Design the motor half of the left wheel's gearbox, also the arm that carries the wheel. Datum: centre of the motor's face; "out" is toward the wheel.

- Motor: 32 mm can, boss 6.2 mm, two M2.5 holes 22 mm apart
- Gear pins, 2 mm: 13, 26 and 39 mm forward; gear faces 2.3, 5.3 and 8.3 out
- Wheel axle: 54.6 forward; 5 mm tail, from 7.0 to 11.3 out
- Cover: meets at 16 out; its skirt laps 2 mm at 15.6 radius; screws 11.3 back, and 32.5 forward at ±12 up
- Pivot: 35.8 mm bore in a wall 0.7 to 2.3 inward
- Upper stop: 15.6 up, 46 to 48 forward
- Roof slot, 22 up: from 3 out, its edge 7.4 forward stops the arm at 15° drop; nearer in, the slot runs to 13.4 forward
- Drop-switch lever: 25 up, 7 forward, 9 out
- Spring: 7 N forward, 27.5 up, 3 forward

Wheel load 5.3 N, stall 0.5 N·m. Dust; 100,000 a year.

The pivot lies on the motor's axis, so I let the arm's own collar be the bearing. It is 35.4 mm across, 0.4 under its bore, and surrounds the 32 mm can with a 1.5 mm wall. A 38.6 mm flange overlaps the bore and keeps the arm from moving inward.

It is moulded in PA6, which is tough and grips the pins. Their bores are 1.94 mm, and bosses bring each one to 0.2 mm below its gear. The axle's tail runs in a 5.16 mm bore. The floor is 1.6 mm, and with their draft the walls go from 1.9 at the floor to 1.6 at the mouth.

One horn does three jobs. It is 3 mm thick and rises 28 mm through the roof slot. At 15 degrees its front face stands 22 × tan 15° + 1.5 / cos 15° = 7.4 mm forward, on the slot's edge, and has pushed the switch lever. A 2.2 mm plate beside it has a 2.5 mm eye for the spring, whose pull gives 7 × 27.5 / 54.6 = 3.5 N at the tyre. The flat side of the box meets the upper stop.

The model, in FreeCAD:

```python
"""Left arm. The origin is the centre of the motor's face; x runs forward, y down and z out, so the horn stands toward -y."""

import FreeCAD as App
import Part
from FreeCAD import Vector
from math import radians, tan

THIN = 1.6  # inner pieces
DRAFT = 0.6  # degrees
LEAD = 0.3  # chamfer at the mouth of a bore
SMALL_PILOT = 1.7
SMALL_BOSS = 4.4
MOTOR_D = 32
MOTOR_BOSS = 6.2
MOTOR_PITCH = 22
MOTOR_SCREWS = [(0, MOTOR_PITCH / 2), (0, -MOTOR_PITCH / 2)]
PRESS = 0.06  # interference of plastics on pins and pegs
FINE, FINE_PINION, FINE_WHEEL = 0.5, 13, 39
COARSE, COARSE_PINION, COARSE_WHEEL = 0.6, 12, 40
FINE_SPAN = FINE * (FINE_PINION + FINE_WHEEL) / 2
COARSE_SPAN = COARSE * (COARSE_PINION + COARSE_WHEEL) / 2
Z_GEAR = 2.3
GEAR_STEP = 3
END_FLOAT = 0.2
LAST_GEAR_L = 7.5
WHEEL_GEARS = 3
PIN_D = 2
PIN_BOSS = 4.6
TAIL_D = 5
TAIL_L = 4.3
RUN = 0.16
BOX_R = 15.6
BOX_WALL = 1.75
COLLAR_R, COLLAR_L, FLANGE_R = 17.7, 5, 19.3
HORN_T, HORN_L, HORN_TOP, HORN_EYE = 3, 11, 28, (3, 27.5)
HORN_HOLE = 2.5


def slope(angle):
    return tan(radians(angle))


def rect(x0, x1, y0, y1, z):
    return Part.makePolygon([Vector(x0, y0, z), Vector(x1, y0, z), Vector(x1, y1, z), Vector(x0, y1, z), Vector(x0, y0, z)])


def disc(d, at, z0, z1, draft=0):
    """A round prism, true to size at z0, extruded to z1. A positive draft narrows it on the way."""
    height = abs(z1 - z0)
    base, way = Vector(at[0], at[1], z0), Vector(0, 0, 1 if z1 > z0 else -1)
    if not draft:
        return Part.makeCylinder(d / 2, height, base, way)
    return Part.makeCone(d / 2, d / 2 - height * slope(draft), height, base, way)


def slot(r, a, b, z):
    a, b = Vector(a[0], a[1], z), Vector(b[0], b[1], z)
    along = (b - a).normalize() * r
    side = Vector(-along.y, along.x, 0)
    curves = [
        Part.LineSegment(a - side, b - side),
        Part.Arc(b - side, b + along, b + side),
        Part.LineSegment(b + side, a + side),
        Part.Arc(a + side, a - along, a - side),
    ]
    return Part.Wire([curve.toShape() for curve in curves])


def link(d, a, b, z0, z1, draft):
    """A round-ended bar from a to b, true to size at z0."""
    r = d / 2 - abs(z1 - z0) * slope(draft)
    return Part.makeLoft([slot(d / 2, a, b, z0), slot(r, a, b, z1)], True, True)


def pilots(points, mouth, end):
    """Holes for tapping screws, with their lead-ins."""
    r, lead = SMALL_PILOT / 2, 0.4 if end > mouth else -0.4
    way = Vector(0, 0, 1 if end > mouth else -1)
    tip = r - abs(end - mouth) * slope(DRAFT)
    holes = []
    for x, y in points:
        holes.append(Part.makeCone(r + 0.3, r, abs(lead), Vector(x, y, mouth), way))
        holes.append(Part.makeCone(r, tip, abs(end - mouth - lead), Vector(x, y, mouth + lead), way))
    return holes


def lead_in(d, at, mouth, way, size=LEAD):
    """Chamfers the mouth of a bore, which runs that way (1 or -1) from that height."""
    return Part.makeCone(d / 2 + size, d / 2 - size, 2 * size, Vector(at[0], at[1], mouth), Vector(0, 0, way))


def output_x(gears):
    return gears * FINE_SPAN + COARSE_SPAN


def gear_z(k):
    """The near face of gear k, from 0; the output follows the last two-step gear."""
    return Z_GEAR + k * GEAR_STEP


def cover_z(gears):
    return gear_z(gears - 1) + LAST_GEAR_L + END_FLOAT


def pin_z(k):
    return max(0, gear_z(k) - 4)


def box_screws(gears):
    x = (gears - 0.5) * FINE_SPAN
    return [(-11.3, 0), (x, 12), (x, -12)]


def gear_housing(gears):
    """The motor's half of a gearbox."""
    top, out, inner = cover_z(gears), (output_x(gears), 0), BOX_R - BOX_WALL
    housing = link(2 * BOX_R, (0, 0), out, 0, top, DRAFT)
    room = link(2 * inner, (0, 0), out, top, THIN, DRAFT)
    lugs = [link(SMALL_BOSS, (x, y), (x if y else x - 4, y * 1.3), top, THIN, -DRAFT) for x, y in box_screws(gears)]
    housing = housing.cut(room.cut(lugs))

    bosses = []
    holes = pilots(box_screws(gears), top, THIN + 1)
    for k in range(gears):
        at = ((k + 1) * FINE_SPAN, 0)
        bosses.append(disc(PIN_BOSS - 0.2, at, gear_z(k) - END_FLOAT, THIN, -DRAFT))
        holes.append(disc(PIN_D - PRESS, at, gear_z(k), pin_z(k)))
        holes.append(lead_in(PIN_D - PRESS, at, gear_z(k) - END_FLOAT, -1))
    bosses.append(disc(TAIL_D + 3.4, out, gear_z(gears) - END_FLOAT, THIN, -DRAFT))
    holes.append(disc(TAIL_D + RUN, out, gear_z(gears), gear_z(gears) - TAIL_L - 0.4))
    holes.append(disc(TAIL_D - 0.4, out, gear_z(gears) - TAIL_L, THIN, 1))
    holes.append(lead_in(TAIL_D + RUN, out, gear_z(gears) - END_FLOAT, -1))
    holes.append(disc(MOTOR_BOSS + 0.1, (0, 0), 0, THIN))
    holes += [disc(2.8, at, 0, THIN) for at in MOTOR_SCREWS]
    holes.append(lead_in(MOTOR_BOSS + 0.1, (0, 0), 0, 1))
    return housing.multiFuse(bosses).removeSplitter().cut(holes)


def make_right_arm():
    """The wheel's gear housing: a collar round the motor is its pivot, and a horn takes the spring and works the drop switch."""
    x, y = HORN_EYE
    centre = (0, 0)
    flange = disc(2 * FLANGE_R, centre, 0, THIN).cut(disc(2 * BOX_R - 1, centre, 0, THIN))
    rim = disc(2 * FLANGE_R, centre, 0, -0.4).cut(disc(MOTOR_D + 0.4, centre, 0, -0.4))
    collar = disc(2 * COLLAR_R, centre, 0, -COLLAR_L, DRAFT).cut(disc(MOTOR_D + 0.4, centre, 0, -COLLAR_L, -DRAFT))

    inset = HORN_L * slope(DRAFT)
    horn = Part.makeLoft([
        rect(-HORN_T / 2, HORN_T / 2, BOX_R - 1, HORN_TOP, 0),
        rect(-HORN_T / 2 + inset, HORN_T / 2 - inset, BOX_R - 1 + inset, HORN_TOP - inset, HORN_L),
    ], True, True)

    plate = Part.makeBox(x + 3 + HORN_T / 2, y + 3 - (BOX_R - 1), 2.2, Vector(-HORN_T / 2, BOX_R - 1, 0))
    corners = [e for e in plate.Edges if abs(e.CenterOfMass.z - 1.1) < 0.01 and e.CenterOfMass.y > y]
    plate = plate.makeFillet(2.5, corners)

    arm = gear_housing(WHEEL_GEARS).multiFuse([flange, rim, collar, horn, plate]).removeSplitter()
    return arm.cut(disc(HORN_HOLE, HORN_EYE, 0, 2.2))


result = make_right_arm().mirror(Vector(0, 0, 0), Vector(0, 1, 0))
Part.show(result)
```
